This plate closes the cable tunnel in the foot of a small robot arm and holds its two connections.

- Foot: flat upright face, at least 104 x 68 mm, with a 68 x 42 mm tunnel in the middle. M4 threads lie at 88 x 49 mm about the tunnel's centre.
- An earth recess of 18 mm diameter, centred 39 mm to one side of the tunnel's centre, must be covered too.
- Electrical socket: 24 mm barrel, 34 mm square flange, M3 screws on a 26 mm square. It goes in from outside.
- Air union: M12 thread, 14 mm hexagon outside, 18 mm hexagon nut inside the tunnel.
- Load: plugging, and tugs on the cable.
- Dust and coolant mist; 300 a year.

Flat steel sheet, cut by laser, gives the outline and all openings in one step; only four M3 threads are added, and then zinc plating, as bare steel would rust in the coolant mist.

The earth recess sets the length. Its far edge is 39 + 9 = 48 mm from the centre, so a 100 mm plate covers it with 2 mm over. The height of 60 mm leaves 3.25 mm of metal outside the M4 holes.

At 4.76 mm the sheet is thick enough to tap, so the socket's screws need no nuts inside the tunnel.

The socket hole, 24.5 mm, sits 10 mm to one side of the centre, and the 12.5 mm union hole 22 mm to the other. That leaves about 7 mm between the socket's flange and the union's hexagon for a spanner. Inside, the nut's corner reaches 32.4 mm and clears the tunnel wall at 34 mm.

The model, in FreeCAD:

```python
"""Connector plate."""

import FreeCAD as App
import Part
from FreeCAD import Vector

CLEARANCE = {3: 3.4, 4: 4.5, 5: 5.5, 6: 6.6, 8: 9, 10: 11}
PANEL, PANEL_SCREWS = (100, 60, 4.76), (88, 49)
SOCKET_D = 24
SOCKET_SCREWS = 26
SOCKET_Y = -10
AIR_INLET_Y = 22


def corners_of(place, spacing):
    return [place + Vector(i * spacing[0] / 2, j * spacing[1] / 2, 0) for i, j in ((-1, -1), (1, -1), (1, 1), (-1, 1))]


def drill(place, d):
    return Part.makeCylinder(d / 2, PANEL[2] + 2, place - Vector(0, 0, 1))


PANEL_HOLES = [drill(place, 3) for place in corners_of(Vector(SOCKET_Y, 0, 0), (SOCKET_SCREWS, SOCKET_SCREWS))]

part = Part.makeBox(*PANEL, Vector(-PANEL[0] / 2, -PANEL[1] / 2, 0))
part = part.makeFillet(4, [e for e in part.Edges if e.BoundBox.ZLength > PANEL[2] / 2])
part = part.cut([
    drill(Vector(SOCKET_Y, 0, 0), SOCKET_D + 0.5),
    drill(Vector(AIR_INLET_Y, 0, 0), 12.5),
    *[drill(place, CLEARANCE[4]) for place in corners_of(Vector(0, 0, 0), PANEL_SCREWS)],
    *PANEL_HOLES,
])

result = part
Part.show(result)
```
